The encoder at the back of a servo motor needs a watertight cover (IP65). Datum: the rear shield's flat face and the shaft axis; z rearward, y up.

- The shield has a round register, 53.8 across and 4.7 high. Its O-ring has 1.5 cord in a groove 51.6 across, centred at z = 2.4.
- Four M3 threads in the shield, at (-26, 15.6) and its quarter turns, take M3 x 35 pan screws.
- Encoder and wires fill 48 mm diameter up to z = 29.
- On top, a cable outlet with a flat gasket needs a seat at y = 30, from z = 17.2 to 30.7 and 19 wide, centred on x = -5. Its M2 screws are at x = -11.5 and 1.5, z = 26.9; the wires enter at x = -5, z = 24.7.
- A 4 mm hex key must pass at 45° on a 70 circle.

Room: 60 mm square, to z = 47. The shield reaches 100 °C. We need 20,000 a year.

A hot, sealed cap with this many details suits injection moulding, and PBT-GF30 V0 stands 100 °C.

The inside is a round 54 mm bore, so an O-ring can seal it. The 1.5 mm cord has 1.2 mm of room, a 20% squeeze, and a flared mouth leads it on. The outside has four lobes with hollow corners. Even at the raised rim, the plastic stays 3.6 mm from the mounting screws' axes, so the key passes.

Solid lobes would be thick and sink, so their corners are cored out from the mouth. The screw heads sit in recesses 4.5 mm deep. The 3.96 mm screw holes take pressed-in steel sleeves, which carry the clamp load and hold the mouth 0.2 mm off the shield.

A raised pad gives the outlet a flat seat at y = 30. It has two 3 mm holes for M2 inserts and a 5 mm wire hole. One slide from above forms all of it.

The model, in CadQuery:

```python
"""Cover. Its mouth lies on z = 0, which is 0.2 behind the shield's flat face."""

import math
import cadquery as cq

X_COVER = 68
X_END = 100.5
X_ENCODER_OUTLET = 85
FLANGE = 60
BODY = 59.6
CORNER_SCREW = (26, 15.6)
COVER_LOBE, COVER_NOTCH_R, COVER_EDGE_R, COVER_END_R, COVER_DRAFT = 40, 6, 2.5, 1.2, 0.6
RIM_LOBE, RIM_L, RIM_BLEND = 41.2, 3, 2
COVER_L, COVER_WALL = X_END - X_COVER, 2.4
RECESS_H, RECESS_R = 4.5, 3.3
COVER_BORE, COVER_LEAD_IN = 54, 0.8  # it slides over the shield's O-ring
CORNER_POCKET, RECESS_FLOOR = (28.3, 10.5, 18.4, 28.05), 3  # outer side, both ends and inner radius of the cored corners
COVER_HOLE = 3.96
PAD_RIM, PAD_TOP = 0.7, 30
INSERT_D = 3
INSERT_HOLE_H = 3.8
INSERT_PAD = (4.6, 25.2)
ENCODER_OUTLET = (13.5, 9.4, 4.6, 9.7, 7.5)
ENCODER_OUTLET_Y = -5
OUTLET_W = 19
OUTLET_R = 0.8
OUTLET_SCREW_Y = 6.5
MOULD_DRAFT = 1
WIRE_HOLE = 5


def pinwheel(x, y):
    return [(x, y), (-y, x), (-x, -y), (y, -x)]


def lean(height, angle):
    return height * math.tan(math.radians(angle))


COVER_PLACES = pinwheel(-CORNER_SCREW[0], CORNER_SCREW[1])


def cross(size, lobe, notch_r, edge_r):
    """The four-lobed section of the body."""
    return (
        cq.Sketch()
        .rect(size, lobe)
        .rect(lobe, size)
        .clean()
        .reset()
        .vertices("not (>X or <X or >Y or <Y)")
        .fillet(notch_r)
        .reset()
        .vertices(">X or <X or >Y or <Y")
        .fillet(edge_r)
        .reset()
    )


def rounded_rect(width, height, radius):
    return cq.Sketch().rect(width, height).vertices().fillet(radius).reset()


def four_turns(part):
    """The part repeated at every quarter turn about z."""
    parts = part
    for angle in (90, 180, 270):
        parts = parts.union(part.rotate((0, 0, 0), (0, 0, 1), angle))
    return parts


PAD_AT = X_ENCODER_OUTLET - X_COVER
INSERT_PLACES = [(ENCODER_OUTLET_Y + side * OUTLET_SCREW_Y, PAD_AT + ENCODER_OUTLET[3]) for side in (-1, 1)]
COVER_WIRE_HOLE = (ENCODER_OUTLET_Y, PAD_AT + ENCODER_OUTLET[4])


def corner_blocks(radius, z, angle):
    """Round each cover screw a rounded corner that runs out through the sides of its lobe; it widens upwards."""
    x, y = COVER_PLACES[0]
    size = 3 * radius + 4
    block = (
        cq.Workplane("XY", origin=(x + radius - size / 2, y - radius + size / 2, z))
        .placeSketch(rounded_rect(size, size, radius))
        .extrude(RECESS_H, taper=-angle)
    )
    return four_turns(block)


def cover_body():
    body = (
        cq.Workplane("XY")
        .placeSketch(cross(BODY, COVER_LOBE, COVER_NOTCH_R, COVER_EDGE_R))
        .extrude(COVER_L, taper=COVER_DRAFT)
        .faces(">Z")
        .edges()
        .fillet(COVER_END_R)
    )
    notch_r = COVER_NOTCH_R - 0.5
    rim = (
        cq.Workplane("XY")
        .placeSketch(cross(FLANGE, RIM_LOBE, notch_r, COVER_EDGE_R))
        .extrude(RIM_L, taper=COVER_DRAFT)
    )
    inset = lean(RIM_L, COVER_DRAFT)
    blend = (
        cq.Workplane("XY", origin=(0, 0, RIM_L))
        .placeSketch(cross(FLANGE - 2 * inset, RIM_LOBE - 2 * inset, notch_r + inset, COVER_EDGE_R - inset))
        .extrude(RIM_BLEND, taper=20)
    )
    return body.union(rim.union(blend))


def insert_pad(place):
    """Backing for an insert, from the cover's closed end."""
    height = COVER_L / 4
    growth = 2 * lean(height, MOULD_DRAFT)
    top = (place[0], INSERT_PAD[1] + 4 / 2, place[1] - INSERT_PAD[0] / 2 + height)
    return (
        cq.Workplane(cq.Plane(origin=top, xDir=(1, 0, 0), normal=(0, 0, -1)))
        .rect(INSERT_PAD[0] + growth, 4 + growth)
        .extrude(height, taper=MOULD_DRAFT)
    )


def corner_pockets():
    """A cored pocket in each corner of the cover's four lobes, outside its round bore; those with a screw end under its seat."""
    side, start, end, inner = CORNER_POCKET
    pocket = (
        cq.Sketch()
        .push([(side / 2, (start + end) / 2)])
        .rect(side, end - start)
        .reset()
        .circle(inner, mode="s")
        .reset()
        .vertices()
        .fillet(0.9)
        .reset()
    )
    deep = cq.Workplane("XY").placeSketch(pocket).extrude(COVER_L - COVER_WALL, taper=0.5)
    under_screw = (
        cq.Workplane("XY")
        .placeSketch(pocket)
        .extrude(COVER_L - RECESS_H - RECESS_FLOOR, taper=0.5)
        .mirror("XZ")
    )
    return four_turns(deep.union(under_screw)).cut(insert_pad(INSERT_PLACES[0]))


def cover_room():
    """The hollow of the cover: a round bore, with backing for the screws' recesses and one of the inserts."""
    r, ceiling = COVER_BORE / 2, COVER_L - COVER_WALL
    return (
        cq.Workplane("XZ")
        .polyline([(0, 0), (r + 0.3, 0), (r, COVER_LEAD_IN), (r - lean(ceiling, 0.5), ceiling), (0, ceiling)])
        .close()
        .revolve(360, (0, 0, 0), (0, 1, 0))
        .faces(">Z")
        .edges()
        .fillet(0.8)
        .cut(corner_blocks(RECESS_R + 1.8, ceiling - RECESS_H, MOULD_DRAFT))
        .cut(insert_pad(INSERT_PLACES[1]))
    )


outlet_pad = (
    cq.Workplane("XZ", origin=(ENCODER_OUTLET_Y, PAD_TOP, PAD_AT + ENCODER_OUTLET[0] / 2))
    .placeSketch(rounded_rect(OUTLET_W + 2 * PAD_RIM, ENCODER_OUTLET[0] + PAD_RIM, OUTLET_R))
    .extrude(1.2, taper=-5)
)
screw_holes = cq.Workplane("XY").pushPoints(COVER_PLACES).circle(COVER_HOLE / 2).extrude(COVER_L)
wire_hole = (
    cq.Workplane("XZ", origin=(0, PAD_TOP, 0))
    .pushPoints([COVER_WIRE_HOLE])
    .circle(WIRE_HOLE / 2)
    .extrude(6, taper=MOULD_DRAFT)
)
insert_holes = (
    cq.Workplane("XZ", origin=(0, PAD_TOP, 0))
    .pushPoints(INSERT_PLACES)
    .circle(INSERT_D / 2)
    .extrude(INSERT_HOLE_H)
)

result = (
    cover_body()
    .union(outlet_pad)
    .cut(corner_blocks(RECESS_R, COVER_L - RECESS_H, 2))
    .cut(cover_room())
    .cut(corner_pockets())
    .cut(screw_holes)
    .cut(wire_hole)
    .cut(insert_holes)
)
```
